Each driven wheel of an indoor mobile robot hangs on a sprung rocker. This piece takes the top of the spring and holds the screw that limits how far the wheel drops.

Heights run upward from the spring's upper end.
- It spans two upright steel ribs, each 4 mm thick, whose faces are 125 mm apart. The spring's axis is 40 mm from the front rib.
- The spring is 46 mm across and must stay centred. It pushes up with 950 N, and with 1,180 N at full bump.
- A shoulder screw hangs on the same axis. Its 12 mm shoulder ends at height 0, and its M10 thread reaches 16 mm higher. It pulls down with about 0.9 kN when the wheel hangs free.
- A lid lies at height 20 mm.
- 200 are needed a year.

A plain steel block, 125 x 60 x 20 mm, welded between the ribs does both jobs. It is laser cut from S235 plate, which needs no tooling and welds to the ribs.

The thread sets the thickness. A recess 3 mm deep leaves 17 mm of metal, so all 16 mm of the M10 thread are engaged. The block's top then lies 17 mm above the spring's end, 3 mm under the lid.

The recess is 47 mm across and gives the spring 0.5 mm a side. At 60 mm wide the block keeps 6.5 mm of rim beside it.

Strength follows easily. At full bump the bending moment is 1,180 x 85 x 40 / 125 = 32,100 N mm. At the weakest section, through the thread, that makes 32,100 / 2,400 = 13 MPa.

Recess and thread share an axis, so both are cut in one set-up on the mill.

The model, in FreeCAD:

```python
"""Spring bridge. Welded between two ribs, recess down. It takes the top of a rocker's spring and the droop screw, whose axis is its origin.
Drawn upside down: z = 0 is the block's upper face, 17 mm above the spring's upper end, and z runs down from there."""

import FreeCAD as App
import Part
from FreeCAD import Vector

RIBS_X = (-84, 112)
RIB_T = 4
PIVOT_X = -250
SPRING_X = -126
SPRING_D = 46
SEAT_W = 60
SPRING_BRIDGE_T = 20
SPRING_RECESS = (SPRING_D + 1, 3)
DROOP_SCREW = (12, 120, 10, 16, 18, 9)
CHEEK_W = 70


def rod(d, z0, z1):
    """A cylinder from z0 to z1."""
    return Part.makeCylinder(d / 2, z1 - z0, Vector(0, 0, z0))


RIB_STATIONS = PIVOT_X - (CHEEK_W + RIB_T) / 2, PIVOT_X + (CHEEK_W + RIB_T) / 2, *RIBS_X

rear, front = RIB_STATIONS[1] + RIB_T / 2, RIB_STATIONS[2] - RIB_T / 2
bridge = Part.makeBox(front - rear, SEAT_W, SPRING_BRIDGE_T, Vector(rear - SPRING_X, -SEAT_W / 2, 0))
bridge = bridge.cut(rod(SPRING_RECESS[0], SPRING_BRIDGE_T - SPRING_RECESS[1], SPRING_BRIDGE_T))
bridge = bridge.cut(rod(DROOP_SCREW[2], 0, SPRING_BRIDGE_T))

result = bridge
Part.show(result)
```
